A valve stem must not blow out when its actuator is taken off a line at 16 bar. This part holds the stem in the valve's top. Heights count from the floor of the recess there.

- Recess: 35 mm across and 7 mm deep. The stem's bore opens in its floor, 21.4 mm across at the mouth. The floor outside that may be drilled and tapped.
- Stem: a 19.8 mm collar ends 0.4 mm below the floor. A 16 mm neck follows up to 2.8 mm, and above it the stem is 18 mm across.
- The actuator's spigot enters the recess and leaves 4.5 mm of height.
- Upward force: 16 bar on the 20 mm bore, 503 N.
- The stem turns 90 degrees and must not rub hard.
- Outdoor plant, condensation possible.
- 3,000 a year, fitted with hand tools.

The stem is thicker above its neck than at it, so a closed ring that fits the neck could not be dropped on. A flat plate with an open slot slides onto the neck from the side.

The slot is 16.5 mm wide. That clears the 16 mm neck by 0.25 mm a side and still covers 1.65 mm of the collar's edge. The outside, 34.4 mm, fits the recess with 0.3 mm all round, so the recess keeps the plate from sliding off again.

Two M3 screws, 26 mm apart, hold it down with about 250 N each. At the screw holes the plate bends with 250 N × 4 mm / 12.7 mm³ = 79 MPa, which 2 mm of stainless 304 carries easily. Plate and low screw heads together stay under the 4.5 mm limit.

A flat part with one slot and two 3.4 mm holes is laser cut. At 3,000 a year it needs no tool. Tumbling takes off the burrs, and stainless 304 needs no coating against condensation.

The model, in build123d:

```python
"""Retainer."""

from build123d import *

F05_RECESS = 35
STEM_D = 16
RETAINER_T = 2
RETAINER_PITCH = 26
RETAINER_SCREWS = [(0, side * RETAINER_PITCH / 2) for side in (-1, 1)]

with BuildPart() as retainer:
    with BuildSketch():
        Circle(F05_RECESS / 2 - 0.3)
        SlotCenterPoint((10, 0), (0, 0), STEM_D + 0.5, mode=Mode.SUBTRACT)
        with Locations(*RETAINER_SCREWS):
            Circle(3.4 / 2, mode=Mode.SUBTRACT)
    extrude(amount=RETAINER_T)

result = retainer.part
```
